Where a drone's leg meets its skid, two carbon tubes must be joined without drilling them. The joint is a pair of identical pieces, one turned to face the other; you design that piece. 12,000 a year.

Use the skid's axis and the strut's axis as datum lines; they cross at 90°. The skid is 8 mm across and runs through. The strut is 16 mm across and its end stands 7 mm above the skid's axis. Rubber sleeves on the skid start 16.5 mm either side of the strut's axis. Higher up, a foam board leaves 17.5 mm along the skid and 11 mm across it, from the strut's axis.

A bad landing puts 68 N on the skid's end, 156 mm from the strut. Crews replace broken tubes in the field.

The landing gives 68 N x 156 mm = 10.6 N m, which both tube seats must pass on. With the skid held over 32 mm and the strut over 23 mm, the peak bearing pressure is about 8 MPa in each, acceptable for PA6-GF30.

The piece is moulded with its flat side on the parting face, so one core forms both half bores. That face stands back 0.25 mm, which leaves a 0.5 mm gap in the pair; the screws then pull on the tubes and not on nylon against nylon.

Four M2.5 screws pass through ears at 8.5 and 25 mm above the skid, 12.5 mm either side of the strut. Each ear is 3 mm thick under a hexagonal pocket 5.1 mm across. The pocket takes either a nut or a screw head, which is what lets both sides be the same piece.

A web under the strut's seat keeps its end off the skid. Undoing four screws frees both tubes.

CAD program (CadQuery, mm):

```python
"""Tee half. Two of these, face to face, clamp the strut and the skid."""

import math
import cadquery as cq

ROOT_HOLE = 2.7
SKID_D = 8
STRUT_D = 16
STRUT_FOOT = 7
SOCKET_D = 20
TEE_L, TEE_H, TEE_GAP, TEE_EAR_T, TEE_EAR_R, TEE_POCKET, TEE_NUT = 32, 30, 0.5, 3, 4, 1.6, 5
TEE_SCREWS = [(side * 12.5, z) for z in (8.5, 25) for side in (-1, 1)]
SLEEVE_D = 12


def tee_bores():
    """The seats of strut and skid."""
    strut = (
        cq.Workplane("XZ")
        .polyline([(0, SKID_D / 2 + 1.4), (STRUT_D / 2, STRUT_FOOT), (STRUT_D / 2, TEE_H + 2), (0, TEE_H + 3)])
        .close()
        .revolve(360, (0, 0, 0), (0, 1, 0))
    )
    skid = cq.Workplane("YZ").circle(SKID_D / 2).extrude(TEE_L / 2 + 2, both=True)
    return strut.union(skid)


socket = (
    cq.Sketch()
    .polygon([
        (0, 0),
        (SLEEVE_D / 2 - 0.5, 0),
        (SOCKET_D / 2, STRUT_FOOT - 1.5),
        (SOCKET_D / 2, TEE_H - 0.3),
        (0, TEE_H + 1.2),
        (0, 0),
    ])
    .vertices(">X")
    .fillet(0.8)
    .reset()
)
half = cq.Workplane("XZ").placeSketch(socket).revolve(360, (0, 0, 0), (0, 1, 0))

sleeve = (
    cq.Sketch()
    .polygon([
        (-TEE_L / 2 - 0.6, 0),
        (TEE_L / 2 + 0.6, 0),
        (TEE_L / 2 - 0.3, SLEEVE_D / 2),
        (0.3 - TEE_L / 2, SLEEVE_D / 2),
        (-TEE_L / 2 - 0.6, 0),
    ])
    .vertices(">Y")
    .fillet(0.8)
    .reset()
)
half = half.union(cq.Workplane("XY").placeSketch(sleeve).revolve(360, (0, 0, 0), (1, 0, 0)))

# ears
ears = (
    cq.Workplane("ZX")
    .pushPoints([(z, 0) for x, z in TEE_SCREWS[::2]])
    .slot2D(2 * (TEE_SCREWS[1][0] + TEE_EAR_R), 2 * TEE_EAR_R, 90)
    .extrude(TEE_GAP / 2 + TEE_EAR_T + TEE_POCKET, taper=2)
)
half = half.union(ears)

# pockets for the M2.5 nuts, or the screws' heads
pocket_depth = TEE_POCKET + 1
for x, z in TEE_SCREWS:
    pocket = (
        cq.Workplane("XZ", origin=(x, TEE_GAP / 2 + TEE_EAR_T, z))
        .polygon(6, TEE_NUT + 0.1, circumscribed=True)
        .workplane(offset=-pocket_depth)
        .polygon(6, TEE_NUT + 0.1 + 2 * pocket_depth * math.tan(math.radians(1)), circumscribed=True)
        .loft(ruled=True)
    )
    half = half.cut(pocket)

half = half.intersect(
    cq.Workplane("XY", origin=(0, TEE_GAP / 2, 0)).box(2 * TEE_L, SOCKET_D, 4 * TEE_H, centered=(True, False, True))
)
half = half.cut(tee_bores())
half = half.cut(
    cq.Workplane("XZ").pushPoints(TEE_SCREWS).circle(ROOT_HOLE / 2).extrude(SOCKET_D / 2, both=True)
)

result = half
```
